This arm reaches out over a conveyor and carries the undriven guide of a small gantry.

Datum: the rear riser's 6 mm dowel; x forward, y towards the gantry's driven side.
- Stands on two steel risers, 40 mm (x) by 80 mm, at x = 0 and 300. Each has a central dowel and two M8 threads at y = ±25.
- On top: a guide beam 60 mm wide along y = 25, from x = 69 to 595, with M6 threads in its foot at x = 113, 243, 393 and 533.
- Cable chain, 42 mm wide, along y = -45; its M4 screws at x = 249, y = -30 and -60.
- A tool shelf hangs at y = 55 from M5 screws at x = 371 and 395, 10 mm below the top.
- The earth tag that bonds the gantry sits on top, under an M4 screw at x = 60, y = -45.
- Tie point: a 9 mm hole through the arm at x = 567, y = -60.
- Load: 150 N down at x = 545; sag under 0.1 mm.
- Parts pass underneath, so keep it under 25 mm thick.
- 100 a year.

Sag decides the material. The load hangs 225 mm beyond the front riser's face. A steel bar 125 mm wide and 20 mm thick bends 150 × 225³ / (3 × 210,000 × 83,000) = 0.03 mm. Aluminium would take three times that and use up the whole allowance.

The width covers what lies side by side: the beam with the shelf's edge on one side, the cable chain on the other. The length is 630 mm.

It is S235 flat bar, faced on both sides so that the beam isn't twisted when screwed down, then drilled from the top in one holding. The edge threads follow in a jig.

One of the front riser's screws lies under the beam, so the M8 heads, 8 mm high, are sunk 8.5 mm. The rear dowel has a round hole and the front one a slot along the arm: together they set direction without fighting over the 300 mm distance. The beam's screws pass up through 6.6 mm holes, whose play lets the guide be aligned.

The model, in OpenSCAD:

```openscad
// Guide arm.
//
// The origin is on the top face, under the middle of the guide beam's rear end: x = 69, y = 25 from the rear riser's dowel.

$fn = 96;
eps = 0.01;

SPAN = 526;
PLATE = 15;
ARM_X = [150, 780];
ARM_T = 20;
GUIDE_Y = 195;
GUIDE_ARM_Y = [100, 225];
Y_START = ARM_X[1] - SPAN - PLATE;
RISER_X = [170, 470];
RISER_Y = 170;
RISER_HOLES = [-25, 25];
GUIDE_SCREWS = [for (x = [44, 174, 324, 464]) [x, 0]];
PURGE_X = 553;
PURGE_HOLES = [-12, 12];
CHAIN_R = 47;
CHAIN_WIDE = 42;
CHAIN_LOWER = 5;
CHAIN_BEND = 5;
CHAIN_AT = [586, 125];
ARM_EARTH = [230, 125];
TIE_POINT = [737, 110];
PITCH = [[4, 0.7], [5, 0.8]];
TAP_DRILL = [[4, 3.3], [5, 4.2]];
CLEAR = [[6, 6.6], [8, 9]];
HEAD_ROOM = [[8, 14]];
LEAD_IN = 0.4;
LOCATOR_SLIP = 6.02;
LOCATOR_SLOT = 8;

origin = [-Y_START, -GUIDE_Y];
chain_pitch = 2 * CHAIN_R * sin(90 / CHAIN_BEND);

// The two screws of the chain's end bracket, along and across from the middle of the loop.
chain_holes = [for (side = [-1, 1])
    CHAIN_AT + [-CHAIN_LOWER * chain_pitch - 22, side * (CHAIN_WIDE / 2 - 6)]];

riser_holes = [for (x = RISER_X, y = RISER_HOLES) [x, RISER_Y + y]];

function around(centre, points) = [for (p = points) centre + p];

// Holes go down from z = 0.
module drill(points, diameter, depth) {
    for (p = points)
        translate([p[0], p[1], -depth])
            cylinder(d = diameter, h = depth + eps);
}

// A blind thread; the tap drill goes three pitches further.
module tap(points, m, depth) {
    drill(points, m, depth);
    drill(points, lookup(m, TAP_DRILL), depth + 3 * lookup(m, PITCH));
}

module counterbore(points, m, sink, depth) {
    drill(points, lookup(m, CLEAR), depth);
    drill(points, lookup(m, HEAD_ROOM), sink);
}

// A reamed or bored hole with a lead-in.
module seat(point, diameter, depth) {
    drill([point], diameter, depth);
    translate([point[0], point[1], -LEAD_IN])
        cylinder(r1 = diameter / 2, r2 = diameter / 2 + LEAD_IN + eps, h = LEAD_IN + eps);
}

// Takes the second dowel of a wide pair. It lies along the piece's x, so that it sets the direction but not the distance.
module dowel_slot(point, depth) {
    reach = (LOCATOR_SLOT - LOCATOR_SLIP) / 2;
    hull()
        drill([for (x = [-reach, reach]) point + [x, 0]], LOCATOR_SLIP, depth);
}

// An arm's hole for the rear riser's dowel, and its slot for the front one's.
module riser_seats() {
    seat(origin + [RISER_X[0], RISER_Y], LOCATOR_SLIP, ARM_T + eps);
    dowel_slot(origin + [RISER_X[1], RISER_Y], ARM_T + eps);
}

difference() {
    translate([ARM_X[0] - Y_START, GUIDE_ARM_Y[0] - GUIDE_Y, -ARM_T])
        cube([ARM_X[1] - ARM_X[0], GUIDE_ARM_Y[1] - GUIDE_ARM_Y[0], ARM_T]);

    drill(GUIDE_SCREWS, lookup(6, CLEAR), ARM_T + eps);
    counterbore(around(origin, riser_holes), 8, 8.5, ARM_T + eps);
    riser_seats();

    // purge holes in the +Y face
    translate([0, GUIDE_ARM_Y[1] - GUIDE_Y, -ARM_T / 2])
        rotate([-90, 0, 0])
            tap([for (x = PURGE_HOLES) [PURGE_X - Y_START + x, 0]], 5, 10);

    tap(around(origin, concat(chain_holes, [ARM_EARTH])), 4, 8);
    drill([origin + TIE_POINT], 9, ARM_T + eps);  // tie point
}
```
